We want one double gear that serves on all three middle axes of a toy's wheel drive, so that a single tool makes them all. Datum: its lower face, on the axis.

- Pin: steel, 2 mm, fixed. Supports leave z −0.15 to 5.95 free.
- Driven by: a 12-tooth pinion, module 0.5, shifted +0.3, 11 mm away, reaching from z −0.8 to 3.2.
- Drives: a 32-tooth gear, module 0.5, shifted −0.3, 11 mm away, z 2.8 to 5.6.
- In between, it drives the next copy of itself, which sits 2.8 higher and 11 mm away.

The fastest copy turns at 2,600 rpm. The slowest carries 22.9 N mm when the wheel is blocked. The drive is greased and should be quiet. That makes 600,000 a year.

If it is to mesh with itself, its two rings must match what stands before and after it: 32 teeth below and 12 above. Each stage then gives 2.67 to 1 at the 11 mm centres.

Twelve teeth at 20 degrees would be undercut without a shift of about (17 − 12)/17 = 0.29. The small ring therefore has +0.3 and the large one −0.3, which keeps the centre distance.

The large ring is 2.2 mm wide. The next gear overlaps it from z 2.8, so 0.6 mm of air remains. The small ring fills the rest, up to 5.8, and covers its partner's whole face.

Blocked, the slowest copy has 22.9 / 3 = 7.6 N on a tooth. Over 2.8 mm, with a form factor of 0.25, that is 22 MPa.

Acetal takes this, runs quietly and turns on steel without a bush. It is moulded with a 2.15 mm bore, which leaves 1.45 mm under the small teeth.

The model, in CadQuery:

```python
"""Compound gear."""

import math
import cadquery as cq

MODULE, PINION_TEETH, WHEEL_TEETH, SHIFT, BACKLASH = 0.5, 12, 32, 0.3, 0.12
GEAR_W = 2.2
GEAR_L = 5.8
GEAR_BORE = 2.15


def polar(r, degrees):
    return r * math.cos(math.radians(degrees)), r * math.sin(math.radians(degrees))


def gear(teeth, shift, z, width):
    """Involute teeth of 20 degrees; the first points along x."""
    pitch, pressure = MODULE * teeth / 2, math.radians(20)
    base, root, tip = pitch * math.cos(pressure), pitch - MODULE * (1.25 - shift), pitch + MODULE * (1 + shift)
    thick = MODULE * (math.pi / 2 + 2 * shift * math.tan(pressure)) - BACKLASH / 2

    def half_angle(r):
        roll = math.acos(min(base / r, 1))
        return math.degrees(thick / (2 * pitch) + math.tan(pressure) - pressure - math.tan(roll) + roll)

    start = max(base, root)
    radii = (start, (start + tip) / 2, tip)
    wheel = cq.Workplane("XY").workplane(offset=z)
    for k in range(teeth):
        at, after = 360 * k / teeth, 360 * (k + 1) / teeth
        rising, falling = [[polar(r, at + side * half_angle(r)) for r in radii] for side in (-1, 1)]
        wheel = wheel.lineTo(*rising[0]) if k else wheel.moveTo(*rising[0])
        wheel = (
            wheel.threePointArc(rising[1], rising[2])
            .lineTo(*falling[2])
            .threePointArc(falling[1], falling[0])
        )
        if root < start:
            wheel = (
                wheel.lineTo(*polar(root, at + half_angle(start)))
                .lineTo(*polar(root, after - half_angle(start)))
            )
    return wheel.close().extrude(width)


result = (
    gear(WHEEL_TEETH, -SHIFT, 0, GEAR_W)
    .union(gear(PINION_TEETH, SHIFT, GEAR_W, GEAR_L - GEAR_W))
    .faces(">Z")
    .workplane(origin=(0, 0, GEAR_L))
    .hole(GEAR_BORE)
)
```
